A phone holder hangs on a 16 mm carbon mast, and growers re-aim it by hand. This part joins the two. Datum: the mast's axis (z) at this part's lower end; y points to the holder.
- It slides and turns on the mast, and locks without tools by an M4 thumb screw, 14 mm long, with a 22 mm knob on a 6.5 mm neck.
- Holder: a bar 26 mm wide, x -21 to 5, and 12 mm thick, its near face at y 23. It tilts on an M4 screw parallel to x, at y 29, z 54. Untilted, it must rest against this part. The phone's back lies on the bar's far face, at y 35, and runs past the bar on both sides, x -91 to 51.
- Phone and holder: 0.2 kg, centred near x -20; knocks of 3 g.
- Another clamp sits on the mast from z 37 up. Above that height, stay outside a 22 mm radius, which its collar and ears need. On one side it also carries a camera, out to 32 mm; before this part makes a full turn, that clamp is raised 42 mm.
- Full sun, damp air.
- 20 a year.

Printing suits 20 a year of a shape with a collar, a rest and an arm in one, and ASA stands the sun. It is printed upright, so the collar flexes along its layers when it closes.

The collar has a 16.2 mm bore, a 4.4 mm wall and a 3 mm slit between two ears on the side away from the phone. It is 36 mm high, just under the next clamp. The thumb screw crosses the ears 14.5 mm from the axis into a trapped M4 nut, so one hand locks it.

A solid bridge reaches out to y 23, where the untilted bar lies flat against it. Beside the bar an arm 8 mm thick and 11 mm wide rises to the pivot. It starts 24 mm from the axis, so it passes outside the collar and ears of the clamp above. It does not pass the camera there: for a full turn that clamp must first go up 42 mm. Its layers lie across the bending, but 6 N at 29 mm on 117 mm³ is only 1.5 MPa.

The model, in CadQuery:

```python
"""Cradle collar. Its arm carries the pivot of the phone's holder (the cradle); untilted, the holder's bar (the spine) lies on the bridge."""

import math

import cadquery as cq

M4_CLEAR = 4.5
COLLAR_D, COLLAR_BORE, COLLAR_SLIT, COLLAR_EAR, COLLAR_EAR_W, COLLAR_SCREW = 25, 16.2, 3, 21, 14, 14.5
NUT_POCKET = (7.3, 3)  # across flats and depth, M4 nut
CRADLE_H, CRADLE_SCREW_Z, ARM_T, ARM_R = 36, 24, 8, 5.5
SPINE_W = 26
SPINE_X = -8
SPINE_Y = 23
SPINE_T = 12
PHONE = (142, 8.5, 72)
PHONE_Z = -1
JAW_GAP = 4
JAW_PAD = 2
JAW_Z = PHONE_Z + PHONE[2] + JAW_PAD
SPINE_TOP, ARM_X = JAW_Z - JAW_GAP, SPINE_X + SPINE_W / 2
PIVOT_Y, PIVOT_Z = SPINE_Y + SPINE_T / 2, SPINE_TOP - 15  # the phone tilts here, until the top of its holder meets the mast


def slit_collar(height, screw_z, side):
    """A printed collar whose ears point to -x; the nut lies in a pocket on that side of y."""
    ears = (
        cq.Workplane("XY")
        .center(-COLLAR_EAR / 2, 0)
        .rect(COLLAR_EAR, COLLAR_EAR_W)
        .extrude(height)
        .faces("<X")
        .edges("|Z")
        .fillet(1.5)
    )
    bore = cq.Workplane("XY").circle(COLLAR_BORE / 2).extrude(height)
    slit = cq.Workplane("XY").center(-COLLAR_EAR / 2, 0).rect(COLLAR_EAR, COLLAR_SLIT).extrude(height)
    screw = cq.Workplane("XZ").center(-COLLAR_SCREW, screw_z).circle(M4_CLEAR / 2).extrude(COLLAR_D, both=True)
    pocket_plane = cq.Plane(
        origin=(-COLLAR_SCREW, side * (COLLAR_EAR_W / 2 - NUT_POCKET[1]), screw_z),
        xDir=(0, 0, 1),
        normal=(0, side, 0),
    )
    nut = cq.Workplane(pocket_plane).polygon(6, NUT_POCKET[0] / math.cos(math.pi / 6)).extrude(COLLAR_D)
    return (
        cq.Workplane("XY")
        .circle(COLLAR_D / 2)
        .extrude(height)
        .union(ears)
        .cut(bore)
        .cut(slit)
        .cut(screw)
        .cut(nut)
    )


collar = slit_collar(CRADLE_H, CRADLE_SCREW_Z, -1).rotate((0, 0, 0), (0, 0, 1), 90)

bridge = (
    cq.Workplane("XY")
    .polyline([
        (-COLLAR_EAR_W / 2, COLLAR_D / 2 - 3),
        (COLLAR_EAR_W / 2, COLLAR_D / 2 - 3),
        (ARM_X + ARM_T, SPINE_Y - 3),
        (ARM_X + ARM_T, PIVOT_Y),
        (ARM_X, PIVOT_Y),
        (ARM_X, SPINE_Y),
        (-COLLAR_EAR_W / 2, SPINE_Y),
    ])
    .close()
    .extrude(CRADLE_H)
)

arm = (
    cq.Workplane("YZ", origin=(ARM_X, 0, 0))
    .moveTo(PIVOT_Y - ARM_R, 0)
    .lineTo(PIVOT_Y - ARM_R, PIVOT_Z)
    .threePointArc((PIVOT_Y, PIVOT_Z + ARM_R), (PIVOT_Y + ARM_R, PIVOT_Z))
    .lineTo(PIVOT_Y + ARM_R, 0)
    .close()
    .moveTo(PIVOT_Y, PIVOT_Z)
    .circle(M4_CLEAR / 2)
    .extrude(ARM_T)
)

result = collar.union(bridge).union(arm)
```
